Two of these plates, 96 mm apart, form the upper link of a hydraulic arm on an underwater vehicle. There is no room for a web between them, as cylinders and the neighbouring links swing there.

Positions in mm from the shoulder pin, x towards the elbow:
- Shoulder and elbow pins, 20 mm: (0, 0) and (340, 0).
- Cylinder pins, 25 mm: (285, 25) and (36, -117). Each cylinder pushes or pulls with up to 9.7 kN at relief, shared by both plates.
- Three M6 threads for a float outside: (-40, -15), (100, -3) and (234, 8).
- The arm carries 250 N at its grip. A stalled slew drive can also twist the link hard.
- Both plates alike, for either side. Salt water and knocks.
- 16 a year.

Without a web, the plates alone must resist the twist, so strength goes into the sheet: 8 mm of 316, laser-cut. The pin holes are then drilled and reamed in a jig, because a laser's edge is too rough and tapered for a pin.

The outline is drawn round the holes. It has a 57 mm radius at the shoulder, 34 mm at the elbow, and 28 and 24 mm at the cylinder pins, with tangents between them. The thinnest rim round a pin, at the elbow cylinder's, is 11.5 mm. Half of 9.7 kN on 25 x 8 mm bears with 24 MPa, which is mild.

A slot of 95 x 44 mm between two float screws, near the middle of the depth, saves 0.24 kg a plate.

The twist is the tight case. I estimate up to 210 MPa with the slew stalled, against a yield of about 220, so this plate is to be load-tested first.

The part in CadQuery (millimetres):

```python
"""Upper arm plate."""

import math
import cadquery as cq

UPPER_ARM = 340
PIN_D = 20
STOUT_PIN_D = 25
UPPER_PLATE_T = 8  # the upper arm's two plates have no web between them, and take the twist of a stalled slew
SHOULDER_ANCHOR = (285, 25)
ELBOW_ANCHOR = (36, -117)
FLOAT_SCREW_X = (-40, 100, 235)
FLOAT_PLACE = {"offset": (0, -12, 0), "rotate": (0, 0, 5)}


def lobes(*circles):
    """A link's face: circles (x, y, radius), listed anticlockwise, and the tangents round them."""
    touch = []
    for (x0, y0, r0), (x1, y1, r1) in zip(circles, circles[1:] + circles[:1]):
        a = math.atan2(y1 - y0, x1 - x0) - math.acos((r0 - r1) / math.hypot(x1 - x0, y1 - y0))
        touch += [(x0 + r0 * math.cos(a), y0 + r0 * math.sin(a)), (x1 + r1 * math.cos(a), y1 + r1 * math.sin(a))]
    face = cq.Workplane("XY").moveTo(*touch[0])
    for k in range(0, len(touch), 2):
        face = face.lineTo(*touch[k + 1]).tangentArcPoint(touch[(k + 2) % len(touch)], relative=False)
    return face.close()


plate = (
    lobes((0, 0, 57), (UPPER_ARM, 0, 34), (*SHOULDER_ANCHOR, 28))
    .extrude(UPPER_PLATE_T)
    .union(lobes((20, -20, 30), (*ELBOW_ANCHOR, 24), (90, -20, 25)).extrude(UPPER_PLATE_T))
)
plate = (
    plate.faces(">Z")
    .workplane(origin=(0, 0, UPPER_PLATE_T))
    .pushPoints([(167, 0)])
    .slot2D(95, 44)
    .cutThruAll()
)
plate = (
    plate.faces(">Z")
    .workplane(origin=(0, 0, UPPER_PLATE_T))
    .pushPoints([(0, 0), (UPPER_ARM, 0)])
    .hole(PIN_D)
    .pushPoints([SHOULDER_ANCHOR, ELBOW_ANCHOR])
    .hole(STOUT_PIN_D)
)
plate = (
    plate.faces(">Z")
    .workplane(origin=(0, 0, UPPER_PLATE_T))
    .transformed(**FLOAT_PLACE)
    .pushPoints([(x, 0) for x in FLOAT_SCREW_X])
    .hole(6)  # M6
)

result = plate
```
